This is the load-bearing first segment of a robot finger, 200 a year. Its joints, on 3.01 mm axles, are 27.5 mm apart. Take x from the knuckle to the tip, z to the back of the hand and y across. At the knuckle it turns 90° round a tongue 6.5 mm wide over its bushes. At the front it holds a tongue reaching from y −2.4 to 3.25, with a 0.8 mm link beside it on the −y side, pivoting on a 2.01 mm pin at x 30.7, z 1.5. A servo pulls with up to 330 N on a 2.01 mm cross pin at x 4.5, z −7.8, its 6.5 mm rod end between the sides. A second link runs lengthwise through the middle; its 2 mm pin sits in the knuckle tongue at x 4.35, z 2.0, and must go in and out with the segment in place. A 2.1 mm plug with a 2.8 mm countersunk head, under a cap on the knuckle, then shuts it in. A cover 11.2 mm wide inside slides over from the front and needs an M2 thread below at x 11.3.

Two cheeks joined by a web leave the middle free for tongues, links and rod end. I mill them from one piece of 7075, so both axle bores stay in line. The cheeks are 10.8 mm over all with a 6.7 mm gap, so each is 2.05 mm thick. At 330 N each crank lug, 2 mm in radius round its pin, has two 1 mm ligaments carrying 165 N: about 40 MPa.

The web runs from x 9.1 to 13.75, is 2 mm thick and takes the M2 thread. It lies low, so the link passes above it. Its corners have a 1.6 mm radius for a 3 mm cutter.

A 2.2 mm hole through one cheek lets the knuckle tongue's pin in. Opposite it, and opposite the front link's pin, are 1 mm holes: a wire through them lines up the link's eye and later pushes the pin out. Ahead of the web each cheek comes down to z −5.2, as a runner that bears on the cover. Flared fork mouths lead the tongues in.

CAD program (CadQuery, mm):

```python
"""Short root frame."""

import math
import cadquery as cq

FIT_LEAD = 0.15
PIN_D = 2
AXLE_D = 3
BLEND, SMALL_BLEND = 2.1, 1.6  # inside corners, for cutters of 4 and 3
SHORT = 27.5
CHEEK = 5.4
FORK = 3.35
KNUCKLE_R = 5.6
MIDDLE_R = 5.2
BAR, WEB_TOP = 4.2, -2.2  # depth of the underside at the cross web, and top of that web
WEB_FROM = 9.1
CHEEK_CHAMFER = 0.4
FLARE = (1, 0.3)
CRANK = (9, -60)
BASE_PIN = (4.8, 25)
ROOT_PIN = (3.5, 25)
CRANK_LUG_R = 2
ACCESS_D = 2.2
ACCESS_SINK = 3
GUIDE_D = 1
ROOT_SCREW_X = 11.3
RUNNER_RAMP = 2.9
RUNNER_R = 2
FAR = 200


def polar(r, angle):
    return r * math.cos(math.radians(angle)), r * math.sin(math.radians(angle))


def hull(*rounds):
    """A taut outline round circles (x, z, r), given counter-clockwise; r < 0 is a hollow."""
    touch = [
        math.degrees(math.atan2(b[1] - a[1], b[0] - a[0]) - math.acos((a[2] - b[2]) / math.dist(a[:2], b[:2])))
        for a, b in zip(rounds, rounds[1:] + rounds[:1])
    ]

    def on(c, angle):
        u, v = polar(c[2], angle)
        return c[0] + u, c[1] + v

    outline = cq.Workplane("XZ").moveTo(*on(rounds[0], touch[-1]))
    for k, c in enumerate(rounds):
        start, end = touch[k - 1], touch[k]
        middle = start + ((end - start) % 360 - 360 * (c[2] < 0)) / 2
        if k:
            outline = outline.lineTo(*on(c, start))
        outline = outline.threePointArc(on(c, middle), on(c, end))
    return outline.close()


length = SHORT
web_end = length / 2
crank = polar(*CRANK)
base_pin = polar(*BASE_PIN)
x, z = polar(*ROOT_PIN)
root_pin = (length + x, z)

# A frame's blank, chamfered round both its sides. Its underside comes down as low as the far disc.
runner_start, runner_end = web_end + 0.5, length - 3.8
body = (
    hull(
        (0, 0, KNUCKLE_R),
        (*crank, CRANK_LUG_R),
        (crank[0] + CRANK_LUG_R + BLEND + 0.1, -BAR - BLEND, -BLEND),
        (runner_start, -BAR - BLEND, -BLEND),
        (runner_start + RUNNER_RAMP, RUNNER_R - MIDDLE_R, RUNNER_R),
        (runner_end - RUNNER_RAMP, RUNNER_R - MIDDLE_R, RUNNER_R),
        (runner_end, -BAR - BLEND, -BLEND),
        (length, 0, MIDDLE_R),
    )
    .extrude(CHEEK, both=True)
    .faces("|Y")
    .edges()
    .chamfer(CHEEK_CHAMFER)
)

# Two cheeks with a fork at each end, and a cross web
gap = cq.Workplane("XY").box(FAR, 2 * FORK, FAR).edges("|Z").fillet(SMALL_BLEND)
body = (
    body.cut(
        cq.Workplane("XY", origin=(0, 0, WEB_TOP)).box(FAR, 2 * FORK, FAR, centered=(True, True, False))
    )
    .cut(gap.translate((WEB_FROM - FAR / 2, 0, 0)))
    .cut(gap.translate((web_end + FAR / 2, 0, 0)))
)

# The flares at the mouths
flare_length, flare_width = FLARE
for tip, out in ((-KNUCKLE_R, -1), (length + MIDDLE_R, 1)):
    inner, outer = tip - out * flare_length, tip + out * flare_length
    wide = FORK + 2 * flare_width
    body = body.cut(
        cq.Workplane("XY")
        .polyline([(inner, FORK), (outer, wide), (outer, -wide), (inner, -FORK)])
        .close()
        .extrude(FAR, both=True)
    )

near_side = cq.Workplane("XZ", origin=(0, -CHEEK, 0))
far_side = cq.Workplane("ZX", origin=(0, CHEEK, 0))
top = cq.Workplane("XY", origin=(0, 0, KNUCKLE_R))

# The axles' holes
axle_sink = round(AXLE_D + 2 * FIT_LEAD, 1)
body = (
    body.copyWorkplane(near_side)
    .pushPoints([(0, 0), (length, 0)])
    .cskHole(AXLE_D, axle_sink, 90, depth=CHEEK)
    .copyWorkplane(far_side)
    .pushPoints([(0, 0), (0, length)])
    .cskHole(AXLE_D, axle_sink, 90, depth=CHEEK)
)

result = (
    body.copyWorkplane(near_side)
    .pushPoints([base_pin])
    .cskHole(ACCESS_D, ACCESS_SINK, 90, depth=CHEEK)  # a plug under the cap shuts the pin in
    .copyWorkplane(near_side)
    .pushPoints([crank])
    .hole(PIN_D)
    .copyWorkplane(near_side)
    .pushPoints([root_pin])
    .hole(PIN_D, depth=CHEEK)
    .copyWorkplane(near_side)
    .pushPoints([base_pin, root_pin])
    .hole(GUIDE_D)  # a wire through here lines up the link's eye, and pushes its pin out
    .copyWorkplane(top)
    .pushPoints([(ROOT_SCREW_X, 0)])
    .hole(2)
)
```
